- Top of the rotor of a small outrunner motor. It joins shaft, magnet ring and propeller.
- Datum: the motor's mounting face, z = 0, on the axis.
- Shaft: 2.012 mm across where it is pressed in, with a collar whose top is at z = 8.7.
- Propeller: sits at z = 11, with M2 screws on a 5 mm circle.
- Steel ring: receives the cap in a 16.04 mm seat whose step is at z = 7.9. Its bore below is 15.4 mm.
- Magnets: twelve, each spanning 24 degrees, glued inside the ring with their tops at z = 7.9. They must end up evenly spaced.
- Windings: reach z = 8.3 within 5.9 mm of the axis, and need cooling air.
- Bearing tube: stands still under the hub, 5 mm across, with its top at z = 8.4.
- Loads: 3 N of thrust and 15.5 mN m at 40,000 rpm.
- 2,000 a year.

The cap locates everything that spins, so its underside is turned and milled while it is still on its bar. The dome is formed as it is parted off. 7075-T6 is light, and strong for an aluminium, which the press fit and the threads need.

The hub runs from z = 8.7 to 11, giving about 2.2 mm of grip on the shaft and nearly as much thread for the propeller screws. At full torque two screws see about 3 N each. The flat seat is 7.2 mm across, and takes four tapped holes. Only 0.3 mm of metal parts them from the openings, so the tightening torque must be tested. The holes run right through, and the bearing tube stands only 0.3 mm below them. A propeller screw that reaches 2.6 mm below the seat strikes it and jams the motor, so the pilot must be told to let none go deeper than 2.3 mm.

Underneath, a 14 mm recess clears the windings by 0.4 mm. The rim stops the magnets at their height. Twelve teeth, 0.8 mm high and 5.6 degrees wide, stand between them, so the spacing needs no jig.

Six petal-shaped windows and six 1.4 mm slots let air through to the coils, and leave spokes between them.

The model, in CadQuery:

```python
"""Bell cap. The spoked dome, with the propeller's seat on top and the teeth that space the magnets below."""

from math import atan2, asin, cos, hypot, sin, sqrt
import cadquery as cq

M2 = 2
TUBE_H = 8.4
COLLAR_T = 0.3
STATOR_D = 13
GLUE = 0.02                                      # bond line
AIR_GAP = 0.2
MAGNET_T = 1
MAGNET_ARC = 24
POLES = 12
BELL_TOP = 11
SEAT_D, DOME_R, CAP_RIM_D = 7.2, 6.5, 16
CAP_Z, RECESS_D = 7.9, 14                        # the cap's rim stands on a step in the ring
BELL_CEILING = TUBE_H + COLLAR_T
RING_BORE = STATOR_D + 2 * (AIR_GAP + MAGNET_T)
SPACER_H, SPACER_ARC = 0.8, 360 / POLES - MAGNET_ARC - 0.4   # the cap's teeth between the magnets, with 0.05 of play
PETALS, OPENING_EDGE = 6, 0.15
PETAL = [(5, 0, 1.2), (6.1, -0.4, 1.2), (6.95, -0.8, 0.55), (6.95, 0.8, 0.55), (6.1, 0.4, 1.2)]
VENT_FROM, VENT_TO, VENT_W = 3.85, 7.3, 1.4
PROP_PCD, PROP_HOLE_ANGLE = 5, 30                # micro propeller standard: 1.5 shaft, M2 on 5
SHAFT_D = 2
LEAD_IN = 0.1


def contour(rounds):
    """The outline that runs anticlockwise, like a belt, round circles (x, y, r). A negative r is a hollow."""
    runs = []
    for (x0, y0, r0), (x1, y1, r1) in zip(rounds, rounds[1:] + rounds[:1]):
        way = atan2(y1 - y0, x1 - x0) - asin((r1 - r0) / hypot(x1 - x0, y1 - y0))
        out_x, out_y = sin(way), -cos(way)
        runs.append(((x0 + out_x * r0, y0 + out_y * r0), (x1 + out_x * r1, y1 + out_y * r1)))
    outline = cq.Workplane("XY").moveTo(*runs[0][0])
    for (_, end), (following, _) in zip(runs, runs[1:] + runs[:1]):
        outline = outline.lineTo(*end).tangentArcPoint(following, relative=False)
    return outline.close()


def dome_height(r):
    return BELL_TOP - DOME_R + sqrt(DOME_R ** 2 - (r - SEAT_D / 2) ** 2)


def bell_openings():
    petal = contour(PETAL).extrude(BELL_TOP).val()
    petals = (
        cq.Workplane("XY")
        .polarArray(0, 0, 360, PETALS)
        .eachpoint(lambda loc: petal.moved(loc), True)
    )
    vents = (
        cq.Workplane("XY")
        .polarArray((VENT_FROM + VENT_TO) / 2, 180 / PETALS, 360, PETALS)
        .slot2D(VENT_TO - VENT_FROM, VENT_W)
        .extrude(BELL_TOP)
    )
    return petals.add(vents)


def magnet_gaps():
    """The room for the magnets, between the teeth. The first gap is centred on +x."""
    arc = 360 / POLES - SPACER_ARC
    gap = (
        cq.Workplane("XZ")
        .moveTo(STATOR_D / 2, CAP_Z - SPACER_H)
        .rect((CAP_RIM_D - STATOR_D) / 2, SPACER_H, centered=False)
        .revolve(arc, (0, 0, 0), (0, 1, 0))
        .rotate((0, 0, 0), (0, 0, 1), -arc / 2)
        .val()
    )
    return (
        cq.Workplane("XY")
        .polarArray(0, 0, 360, POLES)
        .eachpoint(lambda loc: gap.moved(loc), True)
    )


r, seat = CAP_RIM_D / 2, (SEAT_D / 2, BELL_TOP)
spacer_r, spacer_z = RING_BORE / 2 - GLUE, CAP_Z - SPACER_H
dome_middle = (r + SEAT_D / 2) / 2

# the dome, with a skirt that the gaps divide into teeth
cap = (
    cq.Workplane("XZ")
    .polyline([(r, dome_height(r)), (r, CAP_Z + LEAD_IN), (r - LEAD_IN, CAP_Z), (spacer_r, CAP_Z), (spacer_r, spacer_z),
               (RECESS_D / 2, spacer_z), (RECESS_D / 2, BELL_CEILING),
               (SHAFT_D / 2, BELL_CEILING), (SHAFT_D / 2, BELL_TOP), seat])
    .threePointArc((dome_middle, dome_height(dome_middle)), (r, dome_height(r)))
    .close()
    .revolve(360, (0, 0, 0), (0, 1, 0))
    .cut(magnet_gaps())
    .cut(bell_openings())
)
cap = (
    cap.edges()
    .filter(lambda e: e.BoundingBox().zmin > BELL_CEILING + LEAD_IN)
    .filter(lambda e: SEAT_D / 2 + LEAD_IN < hypot(e.positionAt(0.5).x, e.positionAt(0.5).y) < r - LEAD_IN)
    .chamfer(OPENING_EDGE)
)

result = (
    cap.faces(">Z")
    .workplane(origin=(0, 0, BELL_TOP))
    .polarArray(PROP_PCD / 2, PROP_HOLE_ANGLE, 360, 4)
    .cskHole(M2, M2 + 2 * OPENING_EDGE, 90)
)
```
